On the left of a walking aid's waist belt, this strap joins the side-release buckle to the belt and lets the wearer adjust the girth. The buckle takes 50 mm webbing round a 4 mm ladder-lock bar, 31 mm from the buckle's middle. Measured from that same middle along the belt, the strap may be stitched down between 100 and 175 mm, and a side flap that is open toward the buckle begins at 120 mm to cover the free end. These places hold at a waist of 860 mm; the belt must let out to 1,000 mm, half of it on this side. The closure has to hold 200 N, and 5,000 straps are needed a year.

Polyester webbing, 50 mm wide and 1 mm thick, fits the buckle and stretches little when damp. At 200 N it sees 200 / (50 × 1) = 4 MPa, so the strap itself is never the limit.

It runs from its seam to the bar, round it, and back over itself. The seam uses the whole 75 mm allowed, for a long box stitch. The free end reaches 170 mm from the buckle's middle, which tucks 50 mm of it under the flap at a waist of 860 mm. Both runs and the turn add up to about 287 mm.

Letting out to 1,000 mm moves the bar 70 mm away and leaves about 65 mm of tail to pull on. By then the tail has left the flap, which I accept in return for a short strap. A laser cuts the ends square and melts them, so they thread easily and don't fray.

The part in FreeCAD (millimetres):

```python
"""Left webbing, bent as it is worn at a waist of 860 mm.

The origin lies inside the waist, on the wearer's middle plane and at the height of the hip axes; z is up.
The buckle's middle, from which the places along the belt count, lies 28 mm along the belt to the right of the middle of the front.
"""

import math

import FreeCAD as App
import Part
from FreeCAD import Vector

# +x is the wearer's left, -y the front
HIP_X = 167  # the hip axis in the pod's seam
TOE = 24  # the pods are turned in toward the front
PLATE_T, PLATE_STAND = 2, 18
PLATE_FLAT = (-19, 31)
FRONT_ROLL, REAR_ROLL = (70, 29), (50, 50)  # radius, angle
HOOK_W = 24
HOOK_T = 0.8
FRONT_R, LOIN_ROLL, BACK_R = 108, (80, 38), 260
BELT_TURN = 28  # it is worn with the buckle this far to the right
CLOTH_T = 0.5
WEB_T = 1
NAP = 0.15
FLAP_DEPTH = HOOK_T + CLOTH_T
TAIL_DEPTH = FLAP_DEPTH + CLOTH_T
WEB_DEPTH = TAIL_DEPTH + WEB_T + NAP
WEB_END = 175
TAIL_END = 170
WEB_W, WEB_LOW = 50, 24
BUCKLE_BAR = 31
BAR_D = 4


def sin(a):
    return math.sin(math.radians(a))


def cos(a):
    return math.cos(math.radians(a))


def tan(a):
    return math.tan(math.radians(a))


def polar(r, a):
    return Vector(r * cos(a), r * sin(a), 0)


class Course:
    """The middle line of a bent strip in plan: a start, a heading and legs of (length, turn to the left)."""

    def __init__(self, start, heading, legs):
        self.start, self.heading, self.legs = Vector(start), heading, legs
        self.marks = [0]
        for length, _ in legs:
            self.marks.append(self.marks[-1] + length)
        self.length = self.marks[-1]

    @classmethod
    def round_wheels(cls, wheels, first, last):
        """A band round wheels (centre, radius; negative for clockwise), from one heading to another."""
        legs, heading = [], first
        for (centre, r), following in zip(wheels, [*wheels[1:], None]):
            leaving = last
            if following:
                span, step = following[0] - centre, following[1] - r
                leaving = math.degrees(math.atan2(span.y, span.x) - math.asin(step / span.Length))
            turn = (leaving - heading) % math.copysign(360, r)
            legs.append((math.radians(turn) * r, turn))
            if following:
                legs.append((math.sqrt(span.Length**2 - step**2), 0))
            heading = leaving
        return cls(wheels[0][0] + polar(wheels[0][1], first - 90), first, legs)

    def at(self, s, right=0):
        """Point and heading at s, set off to the right."""
        point, heading = self.start, self.heading
        for k, (length, turn) in enumerate(self.legs):
            run = s - self.marks[k] if s <= self.marks[k + 1] or k == len(self.legs) - 1 else length
            bent = turn * run / length
            point = point + polar(2 * length / math.radians(turn) * sin(bent / 2) if turn else run, heading + bent / 2)
            heading += bent
            if s <= self.marks[k + 1]:
                break
        return point + polar(right, heading - 90), heading

    def part(self, s0, s1, right=0):
        """The stretch from s0 to s1, set off to the right."""
        ends, legs = [min(s0, 0), *self.marks[1:-1], max(s1, self.length)], []
        for (length, turn), a, b in zip(self.legs, ends, ends[1:]):
            run = min(b, s1) - max(a, s0)
            if run > 1e-6:
                legs.append((run + math.radians(turn * run / length) * right, turn * run / length))
        return Course(*self.at(s0, right), legs)


def bent_strip(course, t, low, high):
    """A strip from low to high laid on the course, t thick."""
    legs, edges = list(zip(course.legs, course.marks, course.marks[1:])), []
    # out along one face, across the end, back along the other face and across the start
    for right, way, end in ((-t / 2, 1, course.length), (t / 2, -1, 0)):
        for (_, turn), a, b in legs[::way]:
            p, q, r = (course.at(s, right)[0] for s in (a, (a + b) / 2, b)[::way])
            edges.append((Part.Arc(p, q, r) if turn else Part.LineSegment(p, r)).toShape())
        edges.append(Part.LineSegment(course.at(end, right)[0], course.at(end, -right)[0]).toShape())
    face = Part.Face(Part.Wire(edges))
    face.translate(Vector(0, 0, low))
    return face.extrude(Vector(0, 0, high - low))


def waist_wheels():
    """Centre and radius of each arc of the plates' inner face, from the front round the left to the back."""
    def hip_wheel(s, r):
        p = Vector(HIP_X, 0, 0) + polar(s, 90 - TOE) + polar(-PLATE_STAND - PLATE_T / 2 - r, -TOE)
        return p, r - PLATE_T / 2

    def on_middle(wheel, heading, r):
        p = wheel[0] + polar(wheel[1] - r, heading - 90)
        return Vector(0, p.y - p.x * tan(heading), 0), r

    groin, flank = hip_wheel(PLATE_FLAT[0], FRONT_ROLL[0]), hip_wheel(PLATE_FLAT[1], REAR_ROLL[0])
    rear = 90 - TOE + REAR_ROLL[1]
    loin = flank[0] + polar(flank[1] - LOIN_ROLL[0], rear - 90) + polar(HOOK_W + 10, rear), LOIN_ROLL[0]
    return [on_middle(groin, 90 - TOE - FRONT_ROLL[1], FRONT_R), groin, flank, loin, on_middle(loin, rear + LOIN_ROLL[1], BACK_R)]


def waist():
    """Once round the waist, from the middle of the front by the left."""
    left = waist_wheels()
    return Course.round_wheels(left + [(Vector(-c.x, c.y, 0), r) for c, r in left[-2::-1]], 0, 360)


def buckle_bar():
    """The middle of the bar that the webbing goes round."""
    return waist().at(BUCKLE_BAR - BELT_TURN, BAR_D / 2 - WEB_DEPTH + 0.1)[0]


def webbing():
    """From its tail under the flap, round the bar of the buckle's ladder lock, and back to its seam on the face."""
    wheels, far, bar = waist_wheels()[:3], waist().marks[5], buckle_bar()
    tail, run, heading = TAIL_DEPTH + WEB_T / 2, WEB_DEPTH + WEB_T / 2, waist().at(far)[1]
    out = [(c, tail - r) for c, r in wheels[::-1]]
    loop = Course.round_wheels([*out, (bar, -(BAR_D + WEB_T) / 2), *((c, r - run) for c, r in wheels)], heading + 180, heading)

    def short(q, depth):
        return waist().part(q - BELT_TURN, far, -depth).length

    return loop.part(short(TAIL_END, tail), loop.length - short(WEB_END, run))


result = bent_strip(webbing(), WEB_T, WEB_LOW, WEB_LOW + WEB_W)
Part.show(result)
```
